This shaft swings the robot's arm: a servo drives one end, and the arm's cradle is screwed to the other. Both shoulders use it, so 1,200 a year.

Start from the face of the servo's output horn. The horn is 29 mm across, with a 6 mm centring bore 2 mm deep, four M3 threads and two 3 mm pin holes on a 17 mm circle. On it stand two 25 x 37 x 7 mm ball bearings with a 7 mm spacer between their inner rings, 21 mm in all; those rings are 28.8 mm outside. The cradle's plate lies at 25 mm and has the same hole pattern, with a 6.1 mm centre hole.

Torque peaks at 15 N m and reverses whenever the robot waves, with no play allowed. The stretched arm adds 8.8 N m of bending. The inner rings must be clamped firmly, without loading the balls.

Waving reverses the torque all day, so I don't leave it to screw friction. Two spring pins pass through the whole shaft into the horn; at 15 N m each carries 15 / (2 × 0.0085) = 880 N. Four M3 screws on the same circle only clamp.

The bearing seat is 25 mm and ends at a 29 mm flange, 4 mm thick, which covers the inner ring. The seat starts 0.3 mm short of the horn. The screws therefore squeeze flange, rings, spacer and horn together, and never bottom on the shaft.

Bending is mild: 8.8 N m on a 25 mm bar, less its holes, stays under 10 MPa. Aluminium 6061-T6 is enough.

It is turned from bar, seat and flange in one chucking so they run true. A 6 mm spigot at each end reaches 1.4 mm into horn and cradle and centres them; the horn's also spans the 0.3 mm gap, so it is 1.7 mm long. The holes are drilled in a jig.

The part in CadQuery (millimetres):

```python
"""Shoulder shaft."""

import cadquery as cq

SCREW, HORN, CIRCLE, BORE, WIDE, WEB, FLANGE, SPIGOT, PIN = 3, 29, 17, 25, 7, 7, 4, 6, 3  # 6805 bearings
CLEAR = {2: 2.4, 3: 3.4, 4: 4.5, 5: 5.5, 6: 6.6, 8: 9}  # ISO 273, medium
SPIGOT_H = 1.4
LEAD_IN = 0.3
SEAT_SHORT = 0.3


def bolt_circle(top):
    """Screw and pin holes of a servo's output, from z = 0 to top."""
    screws = cq.Workplane("XY").polarArray(CIRCLE / 2, 45, 360, 4).circle(CLEAR[SCREW] / 2).extrude(top)
    # On the bolt circle, between the screws.
    pins = cq.Workplane("XY").pushPoints([(CIRCLE / 2, 0), (-CIRCLE / 2, 0)]).circle(PIN / 2).extrude(top)
    return screws.union(pins)


def make_shoulder_shaft():
    """Four screws through it clamp the bearings' inner rings between its flange and the horn; spring pins carry the torque."""
    pack = 2 * WIDE + WEB
    r, flange, spigot, top, c = BORE / 2, HORN / 2, SPIGOT / 2 - 0.02, pack + FLANGE, LEAD_IN
    profile = [
        (0, -SPIGOT_H),
        (spigot - c, -SPIGOT_H),
        (spigot, c - SPIGOT_H),
        (spigot, SEAT_SHORT),
        (r - c, SEAT_SHORT),
        (r, SEAT_SHORT + c),
        (r, pack),
        (flange, pack),
        (flange, top),
        (spigot, top),
        (spigot, top + SPIGOT_H - c),
        (spigot - c, top + SPIGOT_H),
        (0, top + SPIGOT_H),
    ]
    body = cq.Workplane("XZ").polyline(profile).close().revolve(360, (0, 0, 0), (0, 1, 0))
    return body.cut(bolt_circle(top))


result = make_shoulder_shaft()
```
